- Job: carries a torque limiter on a machine shaft and closes its spring force within itself. 300 a year.
- Datum: the face that backs the thrust bearing. Distances run from there towards the nut.
- Shaft: 1 1/8 in, with a 1/4 in square key along its full length. It may not be machined, and the hub must not creep on it. Hub length at most 165 mm.
- Needle thrust bearing: 55 × 78 mm, from 0 to 5 mm.
- Plain bush, 55 mm bore: from 6.5 to 26.5 mm.
- Sliding plate: internal spline with 34 teeth, module 1.5, 25°, 49.5 mm across the tips and 54.5 mm across the roots, from 39.4 to 52.4 mm. It moves 1.6 mm towards the nut.
- Nut: M48 × 1.5, thread from 98.4 to 120.4 mm. Its skirt, 49 mm bore with a 1 mm × 45° chamfer at the mouth, ends at 62.4 mm and must be stopped after about 5 mm of tightening.
- A gear with a 79.5 mm bore turns around the hub from -3.5 mm on; the gap should shield the bearing.
- All these parts go on from the nut's end.
- Loads: 43 Nm and 5.4 kN of thrust at most.

Everything goes on from one end, so the diameters step down: 54.96 mm journal, 54 spline, 48 thread, 46 end. I turn it from C45 bar, hob the spline and induction-harden it.

The thrust lands on a 79 mm flange, which leaves a gap of 0.25 mm in the gear's bore. The spline ends in a 45° ramp, and this stops the nut's skirt after 4.9 mm.

Over the 148 mm length, the bore fits the shaft on two 45 mm lands only, with a 36 mm chamber between them. The wall there is 5 mm, and 5.4 kN on its 644 mm² gives 8 MPa.

Two tapped holes hold the hub without work on the shaft. An M8 near the end, square to the keyway, takes a screw onto the shaft. An M6 over the key sits in the flange, where there is 22 mm of steel above the keyway; at the other end there is under 6 mm. A second M8 hole, over the keyway at that end, stays open.

CAD program (CadQuery, mm):

```python
"""Hub. z = 0 is the flange's outer face and z runs towards the nut; the brief's datum is at z = FLANGE_T, 13 mm."""

from math import acos, cos, pi, radians, sin, sqrt, tan
import cadquery as cq

IN = 25.4
EDGE = 0.5
LEAD_IN = 1
RELIEF, RELIEF_W = 0.2, 0.45  # groove at the journal's shoulder, narrow so that the thrust washer still centres
LIP_T = 1.5
HUB_L, HUB_D, FLANGE_D = 148, 46, 79
FLANGE_T = 13  # it reaches into the gear's bore as a gap seal for the thrust bearing
SHAFT_D, KEY_W = 1.125 * IN, 0.25 * IN  # ANSI B17.1 bore and square key
HUB_BORE, KEYWAY_W = SHAFT_D + 0.025, KEY_W + 0.05  # AGMA 9002 clearance fit on the user's shaft and key
LAND_L, CHAMBER_D = 45, 36  # the bore fits and is keyed at its two ends only
KEY_TOP = sqrt(SHAFT_D**2 - KEY_W**2) / 2 + KEY_W / 2 + 0.13
THRUST_BORE = 55
WASHER_T = 1
NEEDLE_D = 3
BUSH_L = 20  # ISO 3547 wrapped bush, lined with PTFE to run dry; it takes its size from its H7 seat
JOURNAL_D = THRUST_BORE - 0.04  # within f7 for the bush and h8 for the thrust bearing
JOURNAL_TO = FLANGE_T + 2 * WASHER_T + NEEDLE_D + LIP_T + BUSH_L
SPLINE_TEETH, SPLINE_MODULE, SPLINE_PRESSURE, SPLINE_PLAY = 34, 1.5, 25, 0.15  # the play lets the sliding plate centre on the limiter's balls, not on the spline
SPLINE_D, SPLINE_DEDENDUM, SPLINE_FROM, SPLINE_TO = (SPLINE_TEETH + 2) * SPLINE_MODULE, 1.25, 53, 73
THREAD_D = 48
THREAD_FROM = 104
THREAD_TO = 133.5
SET_SCREW_D = 8
SET_SCREW_AT = HUB_L - 5.7
KEY_SCREW_D, KEY_SCREW_AT = 6, 5.5  # the other clamps the key, through the flange


def tooth_gap(module, teeth, pressure, dedendum, backlash=0):
    """The gap between two involute teeth, centred on +x."""
    pitch_r, alpha = module * teeth / 2, radians(pressure)
    base_r, low, high = pitch_r * cos(alpha), pitch_r - dedendum * module, pitch_r + 1.25 * module

    def flank(r):
        roll = acos(min(1, base_r / r))
        half = (pi * module / 2 + backlash) / (2 * pitch_r) + tan(roll) - roll - tan(alpha) + alpha
        return r * cos(half), r * sin(half)

    points = [flank(low + (high - low) * i / 6) for i in range(7)]
    mirrored = [(x, -y) for x, y in reversed(points)]
    return (
        cq.Workplane("XY")
        .moveTo(*points[0])
        .spline(points[1:], includeCurrent=True)
        .lineTo(*mirrored[0])
        .spline(mirrored[1:], includeCurrent=True)
        .close()
    )


bore, neck, ramp = HUB_BORE / 2, HUB_D / 2, (SPLINE_D - HUB_D) / 2
gap = tooth_gap(SPLINE_MODULE, SPLINE_TEETH, SPLINE_PRESSURE, SPLINE_DEDENDUM, SPLINE_PLAY).extrude(
    SPLINE_TO - SPLINE_FROM
)

hub = (
    cq.Workplane("XZ")
    .polyline([
        (bore, EDGE), (bore + EDGE, 0), (FLANGE_D / 2 - EDGE, 0), (FLANGE_D / 2, EDGE),
        (FLANGE_D / 2, FLANGE_T), (JOURNAL_D / 2 - RELIEF, FLANGE_T),
        (JOURNAL_D / 2 - RELIEF, FLANGE_T + RELIEF_W - RELIEF), (JOURNAL_D / 2, FLANGE_T + RELIEF_W),
        (JOURNAL_D / 2, JOURNAL_TO), (neck, JOURNAL_TO + JOURNAL_D / 2 - neck),
        (neck, SPLINE_FROM), (SPLINE_D / 2 - LEAD_IN, SPLINE_FROM), (SPLINE_D / 2, SPLINE_FROM + LEAD_IN),
        (SPLINE_D / 2, SPLINE_TO - ramp), (neck, SPLINE_TO),
        (neck, THREAD_FROM), (THREAD_D / 2, THREAD_FROM + LEAD_IN),
        (THREAD_D / 2, THREAD_TO - LEAD_IN), (neck, THREAD_TO),
        (neck, HUB_L - EDGE), (neck - EDGE, HUB_L), (bore + EDGE, HUB_L), (bore, HUB_L - EDGE),
    ])
    .close()
    .revolve(360, (0, 0, 0), (0, 1, 0))
)

gaps = (
    cq.Workplane("XY", origin=(0, 0, SPLINE_FROM))
    .polarArray(0, 0, 360, SPLINE_TEETH)
    .eachpoint(lambda loc: gap.val().moved(loc), True)
)
chamber = cq.Workplane("XY", origin=(0, 0, LAND_L)).circle(CHAMBER_D / 2).extrude(HUB_L - 2 * LAND_L)
keyway = cq.Workplane("XY").box(KEY_TOP, KEYWAY_W, HUB_L, centered=(False, True, False))
hub = hub.cut(gaps).cut(chamber).cut(keyway)

# one set screw bears on the shaft, square to the open tapped hole
for plane in "YZ", "XZ":
    hub = hub.cut(cq.Workplane(plane, origin=(0, 0, SET_SCREW_AT)).circle(SET_SCREW_D / 2).extrude(HUB_D))
hub = hub.cut(cq.Workplane("YZ", origin=(0, 0, KEY_SCREW_AT)).circle(KEY_SCREW_D / 2).extrude(FLANGE_D))

result = hub
```
